The upper arm links torso and forearm on a small astronaut figure. Owners pose it by hand, 90° forward and back from hanging, and it must stay there. One design has to serve left and right. 200,000 a year, indoors.

Datum: shoulder axis along x, arm's middle line along z, outward +x.

Torso, closing round the arm from front and back:
- outer face at x -8.1, with a 7.6 mm bore behind it;
- pocket from x -14.1 to -10.9, radius 5.6, widened to 8.3 below z 4; the ledge at z 4 is the stop;
- 7.4 mm gland from x -15.8 to -14.1 for a 5 x 1.5 O-ring, then a 5.3 mm bore to x -16.8.

Forearm, in two halves closing round the elbow: a wall from z -18.6 to -20.2 with a 7.9 mm hole and a 1.7 mm keyway out to x 4.9; below it, room 9.8 mm across and 1.8 deep.

Worst load: 20 N at the hand, 49 mm from the shoulder axis, against the stop.

Both neighbours close round this part, so it can be one piece with a flange at each end and no screws. Injection-moulded ABS suits it.

The stop decides the shoulder. The hand's load gives 20 x 49 = 980 N·mm. A lug 8 mm wide reaches radius 8 and meets the ledge at about 5.4 mm from the axis, so it takes 181 N. On 3 x 2.55 mm that is 24 MPa, within what ABS bears. The 7.3 mm peg, cored to about 3 mm, has a torsional modulus of 74 mm³ and sees 13 MPa.

A 10.6 mm flange keeps the peg in, and a 5 mm stub carries the O-ring that holds the pose.

The elbow has a 7.8 mm neck with a 1.6 mm key, so the forearm cannot turn, and a flange below.

Lug and key lie on the arm's mid-plane and the form is alike front and back, so half a turn makes a left arm into a right one. Two slides hollow the thick parts, from the elbow and through the peg, against sink marks.

The model, in CadQuery:

```python
"""Upper arm."""

from math import cos, hypot, pi, sin
import cadquery as cq

PLAY = 0.1  # a side, where mouldings locate each other
RUN = 0.3  # on the diameter of a running fit
LEAD_IN = 0.3
ARM_X = 36.5  # the arm's middle line, from the torso's middle; ring, seat and stub below count from there too
SHOULDER_RING = [(21, 12.4), (24.9, 11.8), (26.2, 10.3), (26.9, 8.7), (27, 7.9), (27.7, 7.6), (27.9, 6.5), (28.3, 6.2), (28.4, 0)]  # on the torso: x from its middle, radius
SHOULDER_SEAT_X = 25.6
SHOULDER_STUB_X = 19.7
STUB_D = 5
UPPER_ARM = [(-15.8, -5.2, 4.9, 5), (-15.2, -6, 5.7, 5.9), (-13.5, -6.8, 6.1, 6.6), (-9.5, -7.4, 5.7, 6.9), (-4.5, -7.3, 4.4, 6.2),
             (0, -5.7, 2.3, 4.3), (2.8, -3.6, 0.3, 2.2), (3.7, -2.2, -0.9, 0.7)]
BUTTON_Z, BUTTON_D, BUTTON_X = -9.6, 6, 6.5
SHOULDER_BALL_R, SHOULDER_BALL_X = 5.3, -7
PEG_D, PEG_FLANGE_D, PEG_FLANGE_T, PEG_LUG_R, PEG_LUG_W = 7.6, 10.6, 2.8, 8, 8
ELBOW_D, ELBOW_Z = 9.6, -18.6
ELBOW_NECK_D, ELBOW_WALL, ELBOW_KEY = 7.8, 1.6, (4.7, 1.6)
FAR = 60


def block(x, y, z):
    """A box between three pairs of coordinates."""
    (x0, x1), (y0, y1), (z0, z1) = sorted(x), sorted(y), sorted(z)
    return cq.Workplane("XY", origin=(x0, y0, z0)).box(x1 - x0, y1 - y0, z1 - z0, centered=False)


def turned(profile, plane, through=(0, 0, 0)):
    """A profile of (distance along the axis, radius), revolved about the plane's x axis."""
    return cq.Workplane(plane, origin=through).polyline(profile).close().revolve(360, (0, 0, 0), (1, 0, 0))


def even(rows, count):
    """Rows at even steps, on curves that pass through the given ones without overshooting."""
    steps = [hypot(b[0] - a[0], max(abs(v - u) for u, v in zip(a[1:4], b[1:4]))) for a, b in zip(rows, rows[1:])]
    rates = [[(v - u) / h for u, v in zip(a, b)] for a, b, h in zip(rows, rows[1:], steps)]
    slopes = [rates[0], *([2 * p * q / (p + q) if p * q > 0 else 0 for p, q in zip(a, b)] for a, b in zip(rates, rates[1:])), rates[-1]]
    laid = []
    for i in range(count):
        s, k = i * sum(steps) / (count - 1), 0
        while k < len(steps) - 1 and s > steps[k]:
            s, k = s - steps[k], k + 1
        t, h = s / steps[k], steps[k]
        laid.append([(1 + 2 * t) * (1 - t) ** 2 * a + t * (1 - t) ** 2 * h * p + t * t * (3 - 2 * t) * b + t * t * (t - 1) * h * q
                     for a, b, p, q in zip(rows[k], rows[k + 1], slopes[k], slopes[k + 1])])
    return laid


def upper_arm_cores():
    """The two hollows: up from the elbow, and in from the shoulder peg."""
    return [turned([(-23, 0), (-23, 2.85), (-8, 2.6), (-4.5, 2), (-3.4, 0)], "ZY"),
            turned([(-17.5, 0), (-17.5, 1.55), (-2, 1.4), (-1, 0)], "XZ")]


face = SHOULDER_RING[-1][0] + PLAY - ARM_X
seat = SHOULDER_SEAT_X - PLAY - ARM_X
neck = ELBOW_Z - ELBOW_WALL - PLAY

hoops = []
for z, inner, outer, depth in even(UPPER_ARM, 16):
    centre, half = (inner + outer) / 2, (outer - inner) / 2
    points = [cq.Vector(centre + half * sin(k * pi / 6), depth * cos(k * pi / 6), z) for k in range(12)]
    hoops.append(cq.Wire.assembleEdges([cq.Edge.makeSpline(points, periodic=True, parameters=list(range(13)))]))
arm = cq.Workplane(obj=cq.Solid.makeLoft(hoops))

r = BUTTON_D / 2
button = [(3, 0), (3, r), (BUTTON_X - 0.6, r), (BUTTON_X - 0.35, r - 0.4), (BUTTON_X - 0.3, r - 1), (BUTTON_X, r - 1.1), (BUTTON_X + 0.1, 0)]
arm = arm.union(turned(button, "XZ", (0, 0, BUTTON_Z)))
ball = cq.Workplane("YZ", origin=(SHOULDER_BALL_X, 0, 0)).sphere(SHOULDER_BALL_R)
arm = arm.union(ball.intersect(block((face, FAR), (-FAR, FAR), (-FAR, FAR))))

# Shoulder peg, with a stub for the O-ring, a flange and a stop lug
r, flange, stub, end = (PEG_D - RUN) / 2, PEG_FLANGE_D / 2, STUB_D / 2, SHOULDER_STUB_X - ARM_X
arm = arm.union(turned([(end, 0), (end, stub - 0.2), (end + LEAD_IN, stub), (seat - PEG_FLANGE_T, stub), (seat - PEG_FLANGE_T + 0.1, flange),
                        (seat - 0.05, flange), (seat, r), (face + 1, r), (face + 1, 0)], "XZ"))
lug = cq.Workplane("YZ", origin=(seat - PLAY, 0, 0)).circle(PEG_LUG_R).extrude(-(PEG_FLANGE_T - 0.25))
arm = arm.union(lug.intersect(block((-FAR, 0), (-PEG_LUG_W / 2, PEG_LUG_W / 2), (-2, -FAR))))

# Elbow: collar, keyed neck and flange
r, collar = ELBOW_NECK_D / 2, ELBOW_D / 2
arm = arm.union(turned([(-14, 0), (-14, collar), (ELBOW_Z + PLAY, collar), (ELBOW_Z + PLAY / 2, r), (neck, r), (neck - 0.05, collar),
                        (neck - 1.3, collar), (neck - 1.4, 0)], "ZY"))
arm = arm.union(block((ELBOW_NECK_D / 2 - 0.5, ELBOW_KEY[0]), (-ELBOW_KEY[1] / 2, ELBOW_KEY[1] / 2), (ELBOW_Z + 0.5, neck - 0.5)))

for core in upper_arm_cores():
    arm = arm.cut(core)

result = arm
```
